Wanted: the carrier between an action camera's fork and the four rubber dampers that isolate it on a drone. Sizes in mm from the drone's centre, x aft, y right.

- Dampers at (-53.4, ±19) and (-33, ±22.5). Each has a neck 5 across and 2 long, and bears on the carrier with a shoulder 8.2 across.
- The fork is held by M2 screws from above at (-41, ±12.6), into press nuts with shanks 3.2 across and 1.5 long.
- Camera: 35 g, pivoting 7.8 above the carrier's top. Load: five times its weight, 1.7 N, in any direction.
- The battery's strap and buckle begin at x -27.
- The carrier mustn't flex enough to blur the picture.
- 6,000 a year.

Six holes in one plane call for a flat plate. I rout it from 2 mm 7075-T6 sheet. That thickness matches the dampers' necks and takes the nuts' 1.5 shanks with 0.5 to spare. A plastic plate would be lighter, but less stiff, and weight on this side of the dampers helps: it lowers the frequency at which they begin to isolate. The plate weighs about 4 g.

The outline is a cross-beam, about 11 wide, with an ear for each damper. An ear reaches at least 4.7 from its hole's centre, so the damper's shoulder bears fully with 0.6 over, and 2.2 of metal is left outside the hole. The plate ends at x -28.3, in front of the strap. The upper edges are broken by 0.25.

The part in FreeCAD (millimetres):

```python
"""Floating plate."""

import math
import FreeCAD as App
import Part
from FreeCAD import Vector

PRESS_SHANK_D = 3.2
EDGE_BREAK = 0.25
BIG_DAMPERS = [(x, s * y) for x, y in ((-53.4, 19), (-33, 22.5)) for s in (-1, 1)]
BIG_NECK = 5
FLOAT_T = 2
FLOAT = [(-46, 13, 3), (-58.1, 14.3, 4.7), (-58.1, 23.7, 4.7), (-51, 23.7, 4.7), (-47.3, 20.6, 4), (-38.2, 20.6, 2.5), (-37.4, 27.2, 4.2), (-28.3, 27.2, 4.6), (-28.3, 20, 4.7), (-35, 12, 5)]
LUG_SCREWS = [(-41, -12.6), (-41, 12.6)]


def outline(corners):
    """A face through corners (x, y, radius)."""
    points, arcs = [Vector(x, y, 0) for x, y, radius in corners], []
    for k, (x, y, radius) in enumerate(corners):
        here = points[k]
        back = (points[k - 1] - here).normalize()
        on = (points[(k + 1) % len(points)] - here).normalize()
        half = math.acos(max(-1, min(1, back.dot(on)))) / 2
        reach = radius / math.tan(half)
        middle = here + (back + on).normalize() * (radius / math.sin(half) - radius)
        arcs.append((here + back * reach, middle, here + on * reach))
    edges = []
    for (start, middle, end), following in zip(arcs, arcs[1:] + arcs[:1]):
        edges.append(Part.Arc(start, middle, end).toShape())
        edges.append(Part.LineSegment(end, following[0]).toShape())
    return Part.Face(Part.Wire(edges))


def flipped(corners):
    """The same corners on the other side of the centre line."""
    return [(x, -y, *rest) for x, y, *rest in reversed(corners)]


def both_sides(corners):
    return corners + [c for c in flipped(corners) if c[1]]


FLOAT_HOLES = {PRESS_SHANK_D: LUG_SCREWS, BIG_NECK: BIG_DAMPERS}

plate = outline(both_sides(FLOAT)).extrude(Vector(0, 0, FLOAT_T))
top_edges = [e for e in plate.Edges if all(abs(v.Z - FLOAT_T) < 1e-6 for v in e.Vertexes)]
plate = plate.makeChamfer(EDGE_BREAK, top_edges)
for d, places in FLOAT_HOLES.items():
    for x, y in places:
        plate = plate.cut(Part.makeCylinder(d / 2, FLOAT_T + 2, Vector(x, y, -1)))

result = plate
Part.show(result)
```
